We need the cover for the back of a robot hand's palm, 1,000 a year, for dry indoor use and everyday knocks. Heights z run from the wrist's end face; y = 0 is the seam with the palm shell, and +y is the back.

- Palm shell: its edges run from x −33.5 and 32.3 at z 51, through −40 and 37.6 at z 82, to −42.3 and 38.4 at z 121. A 1.2 mm high lip stands inside them, 1.05 mm under the skin. On the +x side it stops below z 70; close that gap down to about y −6.
- Wrist cuff: ends at z 50.5, with an inner lip to z 52.
- Frame: lands at y 4.5 at (x, z) = (34.6, 118), (−38.3, 116), (33.3, 73.5), (−35, 76). M1.6 × 8 cap screws pass there into threads starting at y 0.
- Drives reach y 12 at rest. They rock as the fingers bend, and at half bend they reach y 12.7 near z 116, where the outermost edges lie at x 31.3 and −34.4. Their narrower front ends then reach y 10.9 near z 131, where the index finger's outermost edge lies at x 31.
- Four fingers, 14.6 mm wide, turn at x 26.5, 7.3, −12, −31.2, near z 140.

The shell hides the drives and carries no grip load, so I mould it in PC-ABS with a 1.8 mm wall and 1° of draft. With the back at y 15.5, the inside lies at y 13.7 and clears the two middle drives by 1 mm when they rock up to y 12.7. Toward the sides it curves down, and a full wall passes the outer edge of the index finger's drive at only about 0.1 mm and the little finger's at about 0.2 mm, so a moulded shell may rub there. At the notches, where the back slopes down, the inside clears the front ends of the two middle drives by about 0.5 mm, but a full wall practically touches the outer edge of the index finger's drive near z 131. So I sink the inside 0.4 mm in a strip along these two edges, right up to the notches, which leaves 1.4 mm of wall. The index finger's drive then has about 0.5 mm, and 0.4 mm at its front end; the little finger's has about 0.6 mm.

Four 5.2 mm bosses land on the frame at y 4.5. The screw heads sit in 3.15 mm wells at y 5.8, which leaves 1.3 mm of plastic under each head, clamped straight against metal.

At both seams the outer 0.95 mm runs on as a rim and the neighbour's lip lies inside it. This locates the edges and hides the gap. On the thumb side a tongue of the side wall drops 6.4 mm past the seam, up to z 70, where the palm shell is open.

The finger end has four notches about 15.5 mm wide, so the 14.6 mm fingers turn without rubbing. Shallow hollows of 6 mm radius blend the back between them. A strongly bent finger shows its rod through the notch; I accept that.

The model, in FreeCAD:

```python
"""Back shell."""

import math
import FreeCAD as App
import Part
from FreeCAD import Vector

M16_CLEAR = 1.8
DRAFT = 1
PALM = (  # z, x0, x1, y0, y1, fullness above, below
    (10, -26, 26, -26, 26, 2, 2),
    (22, -25.8, 25.8, -25.8, 25.8, 2, 2),
    (34, -25, 25, -25, 24.2, 2, 2),
    (41, -25.2, 25.2, -24.8, 21.6, 2.1, 2.1),
    (46, -28.5, 28, -25.2, 18.4, 2.7, 2.5),
    (51, -33.5, 32.3, -25.6, 16.2, 3.6, 3.2),
    (59, -37.6, 35.8, -26, 15.5, 4.6, 3.6),
    (72, -39.2, 37.1, -25.8, 15.5, 5, 3.6),
    (82, -40, 37.6, -22.2, 15.5, 5, 3.6),
    (94, -41, 38, -16.6, 15.5, 5, 3.6),
    (108, -41.9, 38.3, -15.8, 15.5, 5.8, 4),
    (121, -42.3, 38.4, -15.8, 15.4, 6.4, 4.6),
    (128, -42.1, 38.2, -15.3, 14.6, 6.4, 4.8),
    (133, -41.2, 37, -14.4, 12.6, 6.4, 4.8),
)
SHELL_WALL = 1.8
DRIVE_SINK, DRIVE_EDGES = 0.4, {"index": (-2, 7), "little": (-7, 2)}  # the inside is sunk along two drives' outer edges: depth, and from where to where across the finger
RIM_T = 0.95
LIP_H = 1.2
CUFF_Z = 50.5
CUFF_LIP = 1.5
SEAM_GAP = 0.1
TONGUE_TOP = 70.4
TONGUE_H = 6.4
HOLLOW_D, HOLLOW = 12, ((15.4, 125.2), (11.9, 133))  # blends in the back between the knuckles: y and z at the ends of their floor
SHELL_SCREWS = ((34.6, 118), (-38.3, 116), (33.3, 73.5), (-35, 76))
BOSS_D = 5.2
SHELL_HEAD_Y = 5.8
FRAME_BACK = 4.5
FINGERS = {  # knuckle x and z, fan angle
    "index": (26.5, 139.5, 2),
    "middle": (7.3, 140, 0),
    "ring": (-12, 139.8, -3),
    "little": (-31.2, 138, -6),
}
FLAT = App.Placement(Vector(), App.Rotation(Vector(1, 0, 0), 90))  # outlines in x and z; its normal points out of the palm
BACK = Vector(0, 1, 0)


def oblong(x0, x1, y0, y1, r):
    """A rectangular wire with round corners."""
    c = r * (1 - math.sqrt(0.5))
    corners = (
        (Vector(x0, y0 + r), Vector(x0 + c, y0 + c), Vector(x0 + r, y0)),
        (Vector(x1 - r, y0), Vector(x1 - c, y0 + c), Vector(x1, y0 + r)),
        (Vector(x1, y1 - r), Vector(x1 - c, y1 - c), Vector(x1 - r, y1)),
        (Vector(x0 + r, y1), Vector(x0 + c, y1 - c), Vector(x0, y1 - r)),
    )
    edges = []
    for k, corner in enumerate(corners):
        edges.append(Part.Arc(*corner).toShape())
        edges.append(Part.makeLine(corner[2], corners[(k + 1) % 4][0]))
    return Part.Wire(edges)


def drafted(x0, x1, y0, y1, r, levels, grow=0, at=FLAT):
    """A prism through levels whose outline shrinks by the draft angle away from level 0."""
    wires = []
    for z in levels:
        g = grow - math.tan(math.radians(DRAFT)) * abs(z)
        wire = oblong(x0 - g, x1 + g, y0 - g, y1 + g, r + g)
        wire.translate(Vector(0, 0, z))
        wires.append(wire)
    return Part.makeLoft(wires, True, True).transformed(at.toMatrix())


def peg(at, along, d, length, draft=0):
    if draft:
        return Part.makeCone(d / 2, d / 2 + length * math.tan(math.radians(draft)), length, at, along)
    return Part.makeCylinder(d / 2, length, at, along)


def spline(points, first, last):
    """A smooth curve through points at even parameters, with given derivatives at its ends."""
    n = len(points) - 1
    rates = [first] + [(b - a) * 0.5 for a, b in zip(points, points[2:])] + [last]
    for _ in range(30):
        for k in range(1, n):
            rates[k] = ((points[k + 1] - points[k - 1]) * 3 - rates[k - 1] - rates[k + 1]) * 0.25
    poles = [points[0], points[0] + first * (1 / 3)]
    for k in range(1, n):
        poles.append(points[k] * 2 - points[k + 1] + (rates[k] * 2 + rates[k + 1]) * (1 / 3))
    poles += [points[n] - last * (1 / 3), points[n]]
    curve = Part.BSplineCurve()
    curve.buildFromPolesMultsKnots(poles, [4] + [1] * (n - 1) + [4], [float(k) for k in range(n + 1)], False, 3)
    return curve.toShape()


def section(z, x0, x1, y1, power, mid, spans=30):
    """The back half of an oval across the hand, widest at y = mid."""
    x, half, high = (x0 + x1) / 2, (x1 - x0) / 2, y1 - mid
    lean = math.tan(math.radians(DRAFT)) * abs(high)
    fine = []
    for k in range(401):
        t = k * math.pi / 400
        r = (abs(math.cos(t)) ** power + abs(math.sin(t)) ** power) ** (-1 / power)
        fine.append(Vector(x + (half - lean * r * math.sin(t)) * r * math.cos(t), mid + high * r * round(math.sin(t), 12), z))
    run = [0]
    for a, b in zip(fine, fine[1:]):
        run.append(run[-1] + (b - a).Length)
    points, i = [fine[0]], 0
    for k in range(1, spans):
        s = run[-1] * k / spans
        while run[i + 1] <= s:
            i += 1
        points.append(fine[i] + (fine[i + 1] - fine[i]) * ((s - run[i]) / (run[i + 1] - run[i])))
    points.append(fine[-1])
    speed = run[-1] / spans / math.hypot(lean, high)
    curve = spline(points, Vector(-lean, high, 0) * speed, Vector(-lean, -high, 0) * speed)
    return Part.Wire([curve, Part.makeLine(fine[-1], fine[0])])


def even(rows, count):
    """Rows at even steps, on curves that pass through the given ones without overshoot."""
    steps = [math.hypot(b[0] - a[0], max(abs(v - u) for u, v in zip(a[1:5], b[1:5]))) for a, b in zip(rows, rows[1:])]
    rates = [[(v - u) / h for u, v in zip(a, b)] for a, b, h in zip(rows, rows[1:], steps)]
    slopes = [rates[0], *([2 * p * q / (p + q) if p * q > 0 else 0 for p, q in zip(a, b)] for a, b in zip(rates, rates[1:])), rates[-1]]
    out = []
    for i in range(count):
        s, k = i * sum(steps) / (count - 1), 0
        while k < len(steps) - 1 and s > steps[k]:
            s, k = s - steps[k], k + 1
        t, h = s / steps[k], steps[k]
        out.append([(1 + 2 * t) * (1 - t) ** 2 * a + t * (1 - t) ** 2 * h * p + t * t * (3 - 2 * t) * b + t * t * (t - 1) * h * q for a, b, p, q in zip(rows[k], rows[k + 1], slopes[k], slopes[k + 1])])
    return out


def inset(rows, wall, count):
    """The rows of the surface that lies a wall further in; it runs a little past both ends."""
    rows = even(rows, count)
    near = [(rows[max(k - 1, 0)], rows[min(k + 1, count - 1)]) for k in range(count)]
    rows = [[r[0], *(r[i] + wall * math.hypot(1, (b[i] - a[i]) / (b[0] - a[0])) * (1 if i % 2 else -1) for i in range(1, 5)), *r[5:]] for r, (a, b) in zip(rows, near)]
    rows[0][0] -= 0.1 * abs(wall)
    rows[-1][0] += 0.1 * abs(wall)
    return rows


def palm(wall=0):
    """The back half of the palm, a wall under its skin."""
    mid = -0.3 if wall else 0
    wires = [section(r[0], r[1], r[2], r[4], r[5], mid) for r in inset(PALM, wall, 42)]
    return Part.makeLoft(wires, True, False, False, 8)


def fanned(name):
    """The plane of the palm under a finger: x across it, y along it from the knuckle."""
    x, z, fan = FINGERS[name]
    return App.Placement(Vector(x, 0, z), App.Rotation(Vector(0, 1, 0), fan)) * FLAT


def seam_wire(edge, outer, inner, y, ends):
    """The outline of a strip along one side of the seam, between two depths under the skin."""
    lines, curves = [], []
    for depth in (outer, inner):
        line = [Vector(r[edge], y, r[0]) for r in inset(PALM, depth, 42)[ends:-ends]]
        curve = Part.BSplineCurve()
        curve.interpolate(line)
        lines.append(line)
        curves.append(curve.toShape())
    return Part.Wire([curves[0], Part.makeLine(lines[0][-1], lines[1][-1]), curves[1], Part.makeLine(lines[1][0], lines[0][0])])


def seam_band(edge, outer, inner, high, ends):
    return Part.Face(seam_wire(edge, outer, inner, -0.2, ends)).extrude(Vector(0, high + 0.2, 0))


def above(z):
    return Part.makeBox(120, 80, 150 - z, Vector(-60, -40, z))


def shell_side():
    """What is left for a shell above the cuff and its lip."""
    return above(CUFF_Z + SEAM_GAP).cut(palm(RIM_T).cut(above(CUFF_Z + CUFF_LIP + SEAM_GAP)))


def tongue():
    """The back shell's side wall runs on past the seam, beside the thumb."""
    wall = Part.makeLoft([seam_wire(2, 0.05, 1.7, 0, 3), seam_wire(2, 0.3, 1.55, -TONGUE_H, 3)], True, True)
    return wall.common(drafted(20, 50, CUFF_Z + CUFF_LIP + SEAM_GAP, TONGUE_TOP - 0.3, 1, (-1, TONGUE_H + 1)))


def knuckle_hollows():
    start, end = (Vector(0, *at) for at in HOLLOW)
    run = (end - start).normalize()
    xs = [finger[0] for finger in FINGERS.values()]
    return [peg(start + Vector((a + b) / 2, 0, 0) + run.cross(Vector(HOLLOW_D / 2, 0, 0)), run, HOLLOW_D, 12) for a, b in zip(xs, xs[1:])]


room = palm(SHELL_WALL)
sunk = palm(SHELL_WALL - DRIVE_SINK)
for name, sides in DRIVE_EDGES.items():  # room for the rocking drives, right up to the notches
    room = room.fuse(sunk.common(drafted(*sides, -76, -7, 1, (-17, -6), 0.2, fanned(name))))
for x, z in SHELL_SCREWS:
    room = room.cut(peg(Vector(x, FRAME_BACK, z), BACK, BOSS_D, 15, DRAFT))

shell = palm().common(shell_side()).cut(room)
for name in FINGERS:  # a scallop round each knuckle; the edge does not roll down onto it, so a bent finger shows its rod
    shell = shell.cut(drafted(-7.8, 7.8, -8.4, 8, 2.5, (-17, -3), 0.2, fanned(name)))
for hollow in knuckle_hollows():
    shell = shell.cut(hollow)
for edge, z in ((1, CUFF_Z + 3), (2, TONGUE_TOP)):  # rebate for the lip
    shell = shell.cut(seam_band(edge, RIM_T, 2.3, LIP_H + 0.1, 2).common(above(z)))
shell = shell.fuse(tongue()).removeSplitter()
for x, z in SHELL_SCREWS:
    shell = shell.cut(peg(Vector(x, FRAME_BACK - 1, z), BACK, M16_CLEAR, 4))
    shell = shell.cut(peg(Vector(x, SHELL_HEAD_Y, z), BACK, 3.15, 14, 0.5))

result = shell
Part.show(result)
```
